Each skid of a 5 kg camera drone is a level tube, 15 mm outside, cut square. We need an end piece for it that meets the ground. The leg lengths are set so that the skid's axis runs 12.5 mm above the ground. The craft lands on roofing felt, concrete and gravel, sometimes hard: count on 38 N at each end. The piece should grip, spare the tube's end and stay on without glue or screws, yet pull off by hand when worn. Sun and cold are normal. Quantity: 160 a year.

Grip, cushioning and a hold without fastenings all point to rubber, and EPDM stands sun and cold. It is pressed between two mould halves round a core pin, a small tool that 160 pieces a year can carry.

The bore is 14.2 mm, 0.8 mm under the tube, and 21 mm deep; stretch and friction hold it on. A moulded rubber bore of this size commonly varies by 0.3 mm either way, which could use up the whole grip of a 14.7 mm bore and leave the piece loose. The 14.2 mm bore keeps 0.5 mm of grip at its widest, and still lets the piece be twisted off by hand. A 0.8 mm chamfer at the mouth starts the tube.

Outside, the piece swells to 25 mm across, which puts the skid's axis at the required 12.5 mm and leaves 5 mm of rubber under the tube. That widest ring touches the ground, so on a flat surface the tube itself never does. The stretch over the tube adds about 0.2 mm to the ring's radius, alike at every end, so the craft still stands level. On gravel a stone that stands more than 5 mm proud can still touch the tube between its two end pieces. Beyond the tube's end 10 mm of solid rubber tapers to a round nose, which slides over gravel where a square end would catch. A bead round the mouth strengthens the edge that is stretched and pulled when the foot comes off.

The part in build123d (millimetres):

```python
"""Foot. Stands on its mouth. The bore is drawn a little into the skid that it grips."""

from build123d import *

SKID_D = 15
SKID_LENGTH = 320
FOOT_D, FOOT_MOUTH = 25, 139
FOOT_BORE = SKID_LENGTH / 2 - FOOT_MOUTH

r, bore = FOOT_D / 2, SKID_D / 2 - 0.4  # 0.8 under the skid's diameter, as a moulded bore varies by 0.3 either way
with BuildPart() as part:
    with BuildSketch(Plane.XZ):
        with BuildLine():
            Polyline((0, 31), (0, FOOT_BORE), (bore, FOOT_BORE), (bore, 0.8), (bore + 0.8, 0), (10, 0))
            ThreePointArc((10, 0), (11.2, 1.6), (10.2, 3.5))
            ThreePointArc((10.2, 3.5), (11.9, 8.6), (r, 14))
            ThreePointArc((r, 14), (11, 21.5), (6.8, 28))
            ThreePointArc((6.8, 28), (3.7, 30.2), (0, 31))
        make_face()
    revolve(axis=Axis.Z)

result = part.part
```
